Two motor-driven capacitors tune an RF network inside a metal shield. This part turns a capacitor's shaft from outside and insulates it from the drive. Measure z from the shaft's end, toward the motor.

- **Shaft:** 6 mm, with a flat 2.5 mm from the axis over its last 7 mm. It can be at 4.1 kV peak, 13.56 MHz.
- **Behind it:** the capacitor's end plate, up to z = −11.
- **Shield:** earthed sheet from z = 10 to 12, with a 24 mm hole on the axis.
- **Drive:** metal hub of an Oldham coupling, z = 30.5 to 37.5, bore 8 mm. Its M3 set screw at z = 34 reaches to 2.5 mm from the axis. A sliding disc runs against the hub's far face.
- **Access:** a thin straight tool can reach in radially at z = −3.5.
- **Torque:** 1 N m, 2 N m at stall; the Oldham coupling takes up misalignment.
- **Need:** 80 pieces yearly.

The shaft may be live and the hub must not be, so the whole link is insulating. PEEK loses little RF power, is strong enough for the torque and takes a thread. At 80 a year it is turned from bar; the cross hole is then drilled and the screw hole tapped.

The body is 16 mm thick, which leaves 4 mm of air all round in the shield's hole. A 6 mm bore, 11 mm deep, takes 10 mm of shaft. An M3 set screw at z = −3.5 bears on the middle of the shaft's flat.

At the other end a 7.96 mm pin enters the hub and stops level with its far face, clear of the sliding disc. A 3 mm hole right across it at z = 34 takes a steel spring pin, which also passes through both walls of the hub. This is the weakest section: less the hole, stall gives 2,000/(π × 7.96³/16 − 3 × 7.96²/6) = 30 MPa, which PEEK bears.

The hub's own M3 screw, on a flat, would not hold at stall. Its 2 mm tip would have a lever of at most 1 mm, and friction of 0.3 at the tip and in the hub's bore adds 0.3 × (2.5 + 4) = 2 mm. Stall would then need 2,000/3 = 670 N, or 210 MPa on the tip's 3.1 mm², and PEEK yields near 120 MPa. The spring pin, in the screw's place, presses on the PEEK with at most 6 × 2,000/(3 × 7.96²) = 63 MPa.

The hub's designer is asked to have its M3 hole drilled out to 3 mm, and on through the opposite wall. The hub is 20 mm across, so a spring pin of 3 × 18 mm stays inside it.

Whether the M3 thread in plastic, at the shaft, holds at stall is to be tested.

The model, in OpenSCAD:

```openscad
// Coupling. Its open end is z = 0 here, which is z = -10 in the brief.
// SHAFT_END and OLDHAM_FROM are measured from the capacitor's rear face.

$fn = 96;

SHAFT_D = 8;
JOURNAL = 6;
OLDHAM_FROM = 166.5;
OLDHAM_HUB = 7;
SHAFT_END = 136;
SHAFT_KEYED = 7;
COUPLING_D = 16;
COUPLING_PIN = [SHAFT_D - 0.04, 8];  // diameter, length
COUPLING_BORE = 11;
COUPLING_GRIP = 10;
COUPLING_FROM = SHAFT_END - COUPLING_GRIP;
SHAFT_SCREW = COUPLING_GRIP - SHAFT_KEYED / 2;
COUPLING_L = OLDHAM_FROM + OLDHAM_HUB - COUPLING_FROM;
CROSS_PIN = 3;  // steel spring pin
DRILL_POINT = 0.3;
CHAMFER = 0.5;
eps = 0.01;

// A drilled hole down from the origin, which ends in the drill's point.
module blind(d, depth) {
    rotate_extrude()
        polygon([
            [0, eps],
            [0, -depth - DRILL_POINT * d],
            [d / 2, -depth],
            [d / 2, eps]
        ]);
}

// The round body and its pin, chamfered at the end.
module body() {
    pin_r = COUPLING_PIN[0] / 2;
    shoulder = COUPLING_L - COUPLING_PIN[1];
    rotate_extrude()
        polygon([
            [0, 0],
            [COUPLING_D / 2, 0],
            [COUPLING_D / 2, shoulder],
            [pin_r, shoulder],
            [pin_r, COUPLING_L - CHAMFER],
            [pin_r - CHAMFER, COUPLING_L],
            [0, COUPLING_L]
        ]);
}

// insulates the live rotor, and alone passes the shield's wall; 4.1 kV heat it with 0.7 W
module coupling() {
    difference() {
        body();
        translate([0, 0, COUPLING_L - OLDHAM_HUB / 2])
            rotate([90, 0, 0])
                cylinder(d = CROSS_PIN, h = COUPLING_D, center = true);  // for the spring pin through the hub
        rotate([180, 0, 0])
            blind(JOURNAL, COUPLING_BORE);
        translate([0, 0, SHAFT_SCREW])
            rotate([-90, 0, 0])
                cylinder(d = 3, h = COUPLING_D);  // M3
    }
}

coupling();
```
